In the load brake of a 5 t hand chain hoist, each of two pawls swings on a pin that stands out from a 6 mm steel side plate with a 12 mm hole. Measured from the plate's outer face, the pawl lies between 12.75 and 17.25 mm and has a 10.2 mm bore; a torsion spring of 13.2 mm inside diameter and 11 mm length sits between plate and pawl, a cover closes the space at 20.8 mm, and on the plate's other side the load chain runs 9.5 mm away. The pawl must swing freely but stay in line with its ratchet, and in the proof test one pawl may have to hold the whole 48 N m at 47.5 mm radius, about 1.0 kN across the pin; 6,000 pins are needed a year.

The pin is a cantilever, loaded 15 mm from the plate. It is turned from C45 bar, since every face is round about one axis.

The 12.05 mm seat is pressed into the 12 mm hole from inside, until the 16 mm head meets the plate. The next step is 11.2 mm, so it passes through the hole before the press begins. It also stands inside the spring's coil with 1 mm to spare all round.

That step carries the bending at the plate's face: 1.0 kN × 15 mm on 138 mm³ gives about 110 MPa.

The pivot is 10 mm, 0.2 mm under the pawl's bore. The pawl runs between the shoulder and a 1 mm circlip in a 9.6 mm groove, with 0.35 mm of end play, so it cannot drift off the ratchet. The pin ends 20.25 mm from the plate, 0.55 mm short of the cover.

CAD program (build123d, mm):

```python
"""Pawl pin: z = 0 lies in the load chain's plane, the plate's outer face at z = -32, and the pivot points to -z."""

from build123d import *

PRESS = 0.05
INSIDE, PLATE_T = 26, 6
OUTSIDE = INSIDE + PLATE_T
SHEAVE_END = 37
DISC_T = 2
HUB_T = 5
RATCHET_T = 5
HUB_Z = -SHEAVE_END - 0.5
RATCHET_Z = HUB_Z - HUB_T - DISC_T
PAWL_SEAT = 12
PAWL_PIVOT = 10


def stepped(start, *steps):
    """The outline (r, z) of a shaft from its steps (diameter, end), with chamfered ends."""
    outline = []
    for diameter, end in steps:
        outline += [(diameter / 2, start), (diameter / 2, end)]
        start = end
    (r0, z0), *middle, (r1, z1) = outline
    return [(r0 - 0.6, z0), (r0, z0 + 0.6), *middle, (r1, z1 - 0.6), (r1 - 0.6, z1)]


PAWL_Z = RATCHET_Z - RATCHET_T + 0.25
PAWL_CLIP_Z = PAWL_Z - 1.2
PAWL_PIN = stepped(PAWL_CLIP_Z - 1.8, (PAWL_PIVOT, PAWL_CLIP_Z - 0.1), (9.6, PAWL_CLIP_Z + 1), (PAWL_PIVOT, RATCHET_Z - 0.1),
                   (PAWL_SEAT - 0.8, -OUTSIDE), (PAWL_SEAT + PRESS, -INSIDE), (16, -INSIDE + 2.5))
outline = PAWL_PIN
bore = 0

with BuildPart() as piece:
    with BuildSketch(Plane.XZ):
        Polygon((bore / 2, outline[0][1]), *outline, (bore / 2, outline[-1][1]), align=None)
    revolve()

result = piece.part
```
